- Closes the front of a pipette's grip and rings its top.
- Datum: pipette axis, z = 0 at the grip's foot, front is −y.
- Rear shell, flush outside, meets it at (y, z) −11, 22; −9, 27; −10.3, 50; −10.4, 74; −8.5, 81; −3, 83.5; 30, 87.5. The shell's front edge is an arch with its lowest point at z 20.5; its inner face there is at y −13.2.
- Frame shelf at z 84.4: 2.5 wide, out to x ±10.5. The frame's tube above it has radius 9.2.
- Clamped ring, z 95.3 to 96.5: 22.4 wide, 11.6 to the front, 12.6 to the back, with a 2.6 notch behind. It must not turn.
- Window: 8 × 21.5 view, centre z 65, flange face at y −12.6.
- Lock slide: 5 wide, 3.6 high, from z 85.5, moves up 3.4.
- Tip-release cap lands on the front of the top at z 96.5, with up to 60 N. Its skirt passes inside, radius 11.9 to 13.1.
- 40,000 yearly; 121 °C steam, ethanol wipes.

The clamped ring and the frame's shelf already face each other, so the cover is held between them without screws. Two inner ribs, 10.9 mm high, fill that space. At the foot a 7 mm wide tab hooks 2.5 mm behind the shell's arched edge. A 0.35 mm gap at the seam's foot and top takes up length errors; along the upright sides it is 0.18 mm.

A rib at the back enters the ring's notch and stops it turning. The top is recessed to take the ring flush.

The slot for the lock slide is 5.2 wide and 7.0 high. Less the slide's 3.6, that leaves the 3.4 mm travel, so its ends are the stops. Flat pads at y −12.6 seat the window on the curved wall.

PP-GF30 bears steam and ethanol and keeps the long panel stiff. It is injection moulded in front and back halves, with a slide from above forming the ring. The inside therefore widens toward the top, and the front wall runs from about 2.1 mm low down to 1.4 mm.

The model, in build123d:

```python
"""Cover."""

import functools
import math
from build123d import *

LOW = (Align.CENTER, Align.CENTER, Align.MIN)
DRAFT = 0.7
HANDLE_H = 96.5
HANDLE = [  # height, half width, front, back, fullness of the front
    (0, 13.6, 14.9, 14.6, 2.1), (12, 13.7, 14.9, 14.6, 2.1), (24, 13.4, 15, 14.5, 2.25), (36, 12.8, 15, 14.3, 2.45), (48, 12.5, 15, 14.1, 2.6),
    (60, 12.55, 15, 14.1, 2.6), (72, 12.55, 15, 14.1, 2.6), (84, 12.3, 15, 13.8, 2.6), (HANDLE_H, 12.1, 15, 13.5, 2.6)]
SEAM = [(-11, 22), (-9, 27), (-10.3, 50), (-10.4, 74), (-8.5, 81), (-3, 83.5), (30, 87.5)]  # y, z between cover and shell
SEAM_GAP = 0.35  # the frame holds the shell below and the cover above, and this takes up their lengths
PANEL_W, PANEL_Z, PANEL_END_R = 15, 20.5, 22
TAB_W, TAB_LAP = 7, 2.5
WINDOW_W, WINDOW_H, WINDOW_Z, WINDOW_Y = 8, 21.5, 65, -12.6
KEY_W = 2.5
LEDGE_Z = 16
TUBE_R = 9.2
SHELF_Z = 84.4
FRAME_TOP = 95.3
RING_Z = FRAME_TOP
LOCK_TRAVEL = 3.4
PAWL_W = 5
PAWL_Z = 85.5
SHOE_H = 3.6


def polar(r, angle):
    return r * math.cos(math.radians(angle)), r * math.sin(math.radians(angle))


def oval(z, half, front, back, full=2.0):
    """The handle's section: an ellipse behind, fuller in front."""
    points = []
    for angle in range(90, 450, 15):
        c, s = polar(1, angle)
        depth, n = (back, 2) if s > 0 else (front, full)
        r = (abs(c / half) ** n + abs(s / depth) ** n) ** (-1 / n)
        points.append(Vector(r * c, r * s, z))
    return Face(Wire([Edge.make_spline(points, periodic=True, parameters=list(range(25)))]))


def rounded(plane, w, h, radius):
    with BuildSketch(plane) as outline:
        RectangleRounded(w, h, radius)
    return outline.sketch


def front(y, z):
    """A plane across y that looks toward the front."""
    return Plane((0, y, z), x_dir=(1, 0, 0), z_dir=(0, -1, 0))


@functools.cache
def handle_body():
    return Solid.make_loft([oval(*row).outer_wire() for row in HANDLE])


def cover_side(gap=0.0):
    """All that lies in front of and above the seam."""
    points = [(y - gap / 2, z + gap) for y, z in SEAM]
    with BuildPart() as side:
        with BuildSketch(Plane.YZ):
            with BuildLine():
                Spline(points[:2], tangents=((1, 0.8), (0, 1)))
                Spline(points[1:4], tangents=((0, 1), (0, 1)))
                Spline(points[3:6], tangents=((0, 1), (1, 0.15)))
                Polyline(*points[5:], (points[-1][0], 120), (-35, 120), (-35, 3), points[0])
            make_face()
        extrude(amount=35, both=True)
        with BuildSketch(front(0, PANEL_Z + gap + PANEL_END_R)):  # the panel's rounded end
            Circle(PANEL_END_R)
            Rectangle(80, 90, align=(Align.CENTER, Align.MIN))
        extrude(amount=40, both=True, mode=Mode.INTERSECT)
    return side.part


ROOM = (11.5, 13.2, 12.6, 2.3)  # the shell's bore above its ledge
DECK = (11.2, 11.6, 12.6)  # the detent ring's deck


def grown(sizes, by):
    return (*[size + by for size in sizes[:3]], *sizes[3:])


def room_section(z, more=0.0):
    """The shell's drafted bore at a height above its ledge."""
    return oval(z, *grown(ROOM, more - 0.0095 * (z - LEDGE_Z)))


def ring_key(more=0.0):
    """A rib in the cover's back that keeps the detent ring from turning."""
    with BuildPart() as key:
        with BuildSketch(Plane.XY.offset(HANDLE_H)):
            with Locations((0, DECK[2])):
                Rectangle(KEY_W + more, 2.2 + more)
        extrude(amount=-17, taper=-DRAFT)
    return key.part


def cover_room():
    room = (10.7, 13.6, 12.2, 2.8)
    with BuildPart() as bore:
        loft([oval(HANDLE_H + 1, *room), oval(LEDGE_Z, *grown(room, -0.75))])
        extrude(oval(RING_Z, *grown(DECK, 0.1)), 2, dir=(0, 0, 1))
        add(ring_key(), mode=Mode.SUBTRACT)
        with BuildSketch(Plane.XY.offset(RING_Z)):  # leaves two ribs, which the detent ring holds down on the frame's shelf
            with GridLocations(2 * (TUBE_R + 1.3), 0, 2, 1):
                Rectangle(2, 1.4)
        extrude(amount=SHELF_Z - RING_Z, taper=-DRAFT, mode=Mode.SUBTRACT)
    return bore.part


with BuildPart(mode=Mode.PRIVATE) as tab:  # hooks behind the shell
    loft([room_section(PANEL_Z - TAB_LAP, -0.25), room_section(PANEL_Z - 1, -0.05), room_section(PANEL_Z + 1, -0.05)], ruled=True)
    extrude(room_section(PANEL_Z + 1, 0.5), 4, dir=(0, 0, 1))
    extrude(room_section(LEDGE_Z, -1.3), 12, dir=(0, 0, 1), mode=Mode.SUBTRACT)
    extrude(rounded(front(-8, PANEL_Z), TAB_W, 20, 1), 8, mode=Mode.INTERSECT)
with BuildPart() as cover:
    add(handle_body())
    add(cover_side(SEAM_GAP), mode=Mode.INTERSECT)
    add(cover_room(), mode=Mode.SUBTRACT)
    for side in (-1, 1):
        extrude(rounded(front(-13.1, 55), 0.5, 90, 0.2).moved(Pos(side * PANEL_W / 2)), 3, mode=Mode.SUBTRACT)  # the seams that edge the front panel
        extrude(rounded(front(WINDOW_Y, WINDOW_Z), 2.2, WINDOW_H + 5, 0.5).moved(Pos(side * (WINDOW_W / 2 + 0.4))), 1)  # the window's seats
    extrude(rounded(front(-10, WINDOW_Z), WINDOW_W, WINDOW_H, 0.8), 6, mode=Mode.SUBTRACT)
    with Locations((0, -14, PAWL_Z)):
        Box(PAWL_W + 0.2, 4, SHOE_H + LOCK_TRAVEL, align=LOW, mode=Mode.SUBTRACT)
    add(tab.part)

result = cover.part
```
